Each pump leaves the works with two spare element ports that have to be closed, which makes 8,000 closures a year; a fitter takes one out on site when a machine gets a second grease line. From the port's face, which is 29 mm across, a plain bore of 23 mm goes 7 mm deep and an M22 × 1.5 thread follows to 25 mm, and an O-ring of 19.5 × 2 mm is to seal in the plain bore. Behind it stands grease in a vented store, 160 mm high or about 1.4 kPa, while hot high-pressure jets strike from outside at −20 to +60 °C, and the budget allows one single-cavity tool.

With only 1.4 kPa behind it, the closure can be plastic. PA6-GF30 is stiff enough for a moulded thread and withstands grease.

The O-ring lies in a groove 19.7 mm across and 3 mm wide, between the thread and a plain land. In the 23 mm bore it has (23 − 19.7) / 2 = 1.65 mm of height, so the 2 mm cord is squeezed by about 17%. The 22.8 mm land guides the cap in the bore.

The thread runs from 7 to 16 mm below the head. Two jaws of the tool form it together with the groove, so nothing has to be unscrewed from the mould.

A solid plug this thick would sink and warp as it cooled. The cap is therefore hollow from its inner end, with 3 mm left in the head and about 2.3 mm beside the groove. The head is a plain disc, 29 mm across, without flats; removal with pliers is to be tested.

The model, in CadQuery:

```python
"""Port cap."""

import cadquery as cq

WALL = 3
PORT_D = 22
LAND_D = 22.8
LAND_L = 4
RELIEF_D = 19.7
RELIEF_Z = -7
CAP_D = 29
CAP_H = 5
CAP_SHANK = 16

cap = (
    cq.Workplane("XZ")
    .polyline([
        (0, CAP_H),
        (CAP_D / 2 - 0.2, CAP_H),
        (CAP_D / 2, 0),
        (LAND_D / 2, 0),
        (LAND_D / 2, -LAND_L),
        (RELIEF_D / 2, -LAND_L),
        (RELIEF_D / 2, RELIEF_Z),
        (PORT_D / 2, RELIEF_Z),
        (PORT_D / 2, -CAP_SHANK + 1),
        (PORT_D / 2 - 1, -CAP_SHANK),
        (7.8, -CAP_SHANK),
        (7.4, CAP_H - WALL),
        (0, CAP_H - WALL),
    ])
    .close()
    .revolve(360, (0, 0), (0, 1))
    .edges(">Z")
    .fillet(2.5)
)

result = cap
```
